The outer door of a bench incubator is held shut by magnets and needs something to pull along its free edge, at any height and with gloves on. That edge is a flat steel face, 851 mm high and 48 mm deep. The cabinet's side stands 3 mm further out, and the grip shouldn't pass it. Measured from the door's bottom and front face, pilot holes for 4.2 mm tapping screws lie at heights of 98 and 756 mm, 15 mm back. Four spare hinge holes, 6.4 mm wide for M5 clinch nuts set from inside, lie 37 mm back at 58, 98, 756 and 796 mm, and must stay reachable for M5 screws. The pull is up to 50 N. 3,000 a year, indoors.

One long ABS moulding covers the whole edge, so the hand finds it anywhere. Its wall is 3 mm, which brings it flush with the cabinet's side.

In front of the door the wall curls inwards with a 17 mm inside radius and ends 31 mm from the outer face. About 30 mm is left between lip and door for gloved fingers. The lip's ends slope and are rounded by 18 mm, so no corner of its outline stands out at top or bottom. But the slope runs on through the wall, and alone would leave a sharp 57° edge on its outer face at each end. So the edges of lip and wall in front of the door are rounded by 1 mm; those beside the door stay square.

At 50 N, taken by a hand 80 mm wide, the curl bends by 50 × 30 = 1,500 N mm over 120 mm³, or 12.5 N/mm², about a third of what ABS bears.

Two holes 4.5 mm wide take the screws. Four holes 5.5 mm wide keep the spare hinge holes within reach, and can be closed with caps.

The three lower holes are round, but round upper ones could miss their mates. ABS shrinks by 0.4 to 0.7%, so the 658 mm between the screw holes can come out 1 mm long or short, and in round holes the screws would forgive only 0.3 mm. So the upper screw hole is an upright slot of 4.5 × 7 mm, which leaves its screw 1.4 mm either way. The two upper spare holes are upright slots of 5.5 × 8 mm, which leave an M5 screw 1.5 mm either way, and which caps with 11 mm heads still cover.

The model, in build123d:

```python
"""Grip, drawn in its place on the cabinet: x from the cabinet's middle, y from its front face, z from the floor.
The door's bottom is at z = 54 and its front face at y = -57."""

from build123d import *

W = 770
H = 905
T = 1
X = W / 2
CLEAR = 4.5
PLUG = 5.5
DOOR_Y, DOOR_BACK, DOOR_Z, GRIP_T = -57, -9, 54, 3
GRIP_Y, GRIP_R, GRIP_TIP, GRIP_Z, GRIP_SCREWS = -90, 17, 354, (75, 885), [(-42, 152), (-42, 810)]
HINGE_Z, HINGE_PITCH, HINGE_HOLE_Y = (132, 830), 40, 17.5
PIVOT = (-397, -2.5)
HINGE_HOLES = [(PIVOT[1] + HINGE_HOLE_Y, z + s * HINGE_PITCH / 2) for z in HINGE_Z for s in (-1, 1)]
DOOR_HOLES = [(PIVOT[1] - HINGE_HOLE_Y, z) for _, z in HINGE_HOLES]
CUT = Mode.SUBTRACT


def front(y):
    return Plane.XZ.offset(-y)


def side(x):
    return Plane.YZ.offset(x)


def level(z):
    return Plane.XY.offset(z)


def span(a, b, z0, z1):
    return [(a, z0), (b, z0), (b, z1), (a, z1)]


def rods(plane, d, depth, at=((0, 0),), taper=0, mode=Mode.ADD):
    """Circles, extruded from the plane."""
    with BuildSketch(plane) as sketch, Locations(*at):
        Circle(d / 2)
    extrude(sketch.sketch, depth, taper=taper, mode=mode)


def holes(plane, d, at=((0, 0),), reach=4):
    rods(plane.offset(-reach), d, 2 * reach, at, mode=CUT)


def bent(plane, line, width, t=T, r=None):
    """Sheet folded along its middle line, with an inside radius of one thickness unless r is given."""
    line = [Vector(p) for p in line]
    normals = [Vector(0, 0, 1).cross(b - a).normalized() for a, b in zip(line, line[1:])]
    corners = list(zip(line, normals[:1] + normals, normals + normals[-1:]))
    left, right = ([p + (a + b) * way * t / 2 / (1 + a.dot(b)) for p, a, b in corners] for way in (1, -1))
    with BuildSketch(plane) as section:
        Polygon(*left, *right[::-1], align=None)
        for (_, a, b), *pair in list(zip(corners, left, right))[1:-1]:
            for corner, radius in zip(pair if a.cross(b).Z > 0 else pair[::-1], (r or t, (r or t) + t)):
                fillet(section.vertices().sort_by_distance(corner)[0], radius)
    extrude(section.sketch, width, dir=plane.z_dir)


def grip_section():
    x = X - GRIP_T / 2
    return [(x, DOOR_Y), (x, GRIP_Y + 2.5), (GRIP_TIP - 3, GRIP_Y + GRIP_T / 2)]   # in front of the door


def grip_lip():
    """The outline of the curled lip, seen from the front."""
    z0, z1 = GRIP_Z
    with BuildSketch() as lip:
        Polygon((X + 5, z0 - 4), (X + 5, z1 + 4), (GRIP_TIP, z1 - 19), (GRIP_TIP, z0 + 19), align=None)
        fillet(lip.vertices().group_by(Axis.X)[0], 18)
    return lip.sketch


lip = grip_lip()
with BuildPart() as grip:
    bent(level(DOOR_Z), grip_section(), H - DOOR_Z, GRIP_T, GRIP_R)
    with BuildSketch(front(DOOR_Y)):
        Polygon(*span(GRIP_TIP - 10, X + 5, DOOR_Z, H), align=None)
        add(lip, mode=CUT)
    extrude(amount=DOOR_Y - GRIP_Y + 1, mode=CUT)
    fillet(grip.edges().filter_by(Axis.Z).group_by(Axis.X)[0], 1)   # from the lip's tip the rounding runs on along the slopes to the door
    bent(level(DOOR_Z), [(X - GRIP_T / 2, y) for y in (DOOR_BACK, DOOR_Y)], H - DOOR_Z, GRIP_T)   # the wall beside the door
    holes(side(X), PLUG, DOOR_HOLES[:2])
    holes(side(X), CLEAR, GRIP_SCREWS[:1])
    with BuildSketch(side(X + 1)):   # the upper holes are upright slots, as the moulding's shrinkage varies
        with Locations(*DOOR_HOLES[2:]):
            SlotOverall(8, PLUG, rotation=90)
        with Locations(*GRIP_SCREWS[1:]):
            SlotOverall(7, CLEAR, rotation=90)
    extrude(amount=-GRIP_T - 2, mode=CUT)

result = grip.part
```
